On the nose of a driverless cart, an ultrasonic safety sensor must look out through a window low in the skirt, and this part holds it there. Take the cart's centre line, the top of its steel floor plate and the line through two M4 threads in that plate, 33 either side of centre, as datums: the sensor's back stands 22 mm ahead of the threads and its axis 59 above the plate, and the skirt's inner face is 40.5 ahead. The sensor is 80 wide, 20 high and 16 deep, weighs 45 g, has two 4.5 holes 68 apart and a lead at the middle of its back; the place is dusty and damp, and 100 are needed a year.

The load is 45 g, so what counts is that the sensor stays square to its window when the cart jolts. An angle in 2 mm galvanised sheet does that with one bend and needs no paint.

It is 90 wide, a little more than the sensor. The foot runs 30 back from the upright and has two 4.5 holes over the plate's threads. The upright rises 73 and ends 4 above the sensor. Its front face stands 22 ahead of the threads, so the 16 mm sensor stops 2.5 short of the skirt and can't rub on it.

So that one tool is enough, the two holes 68 apart are 5.4 wide, for pressed-in M4 nuts. The screws then go in from the front. A 14 mm hole between them lets the lead straight out at the back.

CAD program (build123d, mm):

```python
"""Sensor bracket. Holds the front sensor just behind its window in the skirt.

The origin is on the ground under the middle of the cart, with x forward and z up: the plate's two threads are at x = 333 and its top is at z = 41.
"""

from build123d import *

SONAR = (80, 20, 16)
FRONT_SENSOR_AT = (355, 100)
SENSOR_BRACKET = (90, 30, 2)
CHASSIS_Z = 26
CHASSIS_T = 15
CHASSIS_TOP = CHASSIS_Z + CHASSIS_T
CLEARANCE = {2: 2.4, 2.5: 2.9, 3: 3.4, 4: 4.5, 5: 5.5, 6: 6.6, 8: 9, 10: 11}
CLINCH = {4: (5.4, 7.9), 5: (6.4, 8.7)}  # hole and body of self-clinching nuts
DOWN = (Align.CENTER, Align.CENTER, Align.MAX)


def outline(points, plane=Plane.XY):
    """A closed sketch through corners (u, v); a third number rounds that corner or, if negative, chamfers it."""
    with BuildSketch() as sketch:
        with BuildLine():
            Polyline([p[:2] for p in points], close=True)
        make_face()
        for u, v, size in (p for p in points if len(p) > 2 and p[2]):
            corner = sketch.vertices().sort_by_distance((u, v, 0))[0]
            if size > 0:
                fillet(corner, size)
            else:
                chamfer(corner, -size)
    return plane.location * sketch.sketch.face()


def folded(points, thickness, radius, plane):
    """The section of a bent sheet whose outer face runs anticlockwise through the points; the metal lies to the left."""
    path = [Vector(*p) for p in points]
    ways = [(b - a).normalized() for a, b in zip(path, path[1:])]
    lefts = [Vector(-w.Y, w.X) for w in ways]
    near, far = [(path[0].X, path[0].Y)], [tuple(path[0] + lefts[0] * thickness)[:2]]
    for p, a, b in zip(path[1:], lefts, lefts[1:]):
        q, left_turn = p + (a + b) * (thickness / (1 + a.dot(b))), a.cross(b).Z > 0
        near.append((p.X, p.Y, radius + thickness * left_turn))
        far.append((q.X, q.Y, radius + thickness * (not left_turn)))
    return outline([*near, (path[-1].X, path[-1].Y), tuple(path[-1] + lefts[-1] * thickness)[:2], *far[::-1]], plane)


def drilled(places, d, depth):
    with Locations(*places):
        Cylinder(d / 2, depth, align=DOWN, mode=Mode.SUBTRACT)


def both(size):
    return -size / 2, size / 2


def forward(x, y, z):
    return Pos(x, y, z) * Rot(0, 90, 0)


def sensor_bracket_screws(z):
    return [Pos(FRONT_SENSOR_AT[0] - SENSOR_BRACKET[1] + 8, y, z) for y in both(SENSOR_BRACKET[0] - 24)]


def front_sensor_screws(x):
    return [forward(x, y, FRONT_SENSOR_AT[1]) for y in both(SONAR[0] - 12)]


(x, z), (wide, foot, t) = FRONT_SENSOR_AT, SENSOR_BRACKET
with BuildPart() as part:
    extrude(folded([(x - foot, CHASSIS_TOP), (x, CHASSIS_TOP), (x, z + SONAR[1] / 2 + 4)], t, t, Plane.XZ), wide / 2, both=True)
    drilled(sensor_bracket_screws(CHASSIS_TOP + t), CLEARANCE[4], t)
    drilled(front_sensor_screws(x), CLINCH[4][0], t)
    drilled([forward(x, 0, z)], 14, t)

result = part.part
```
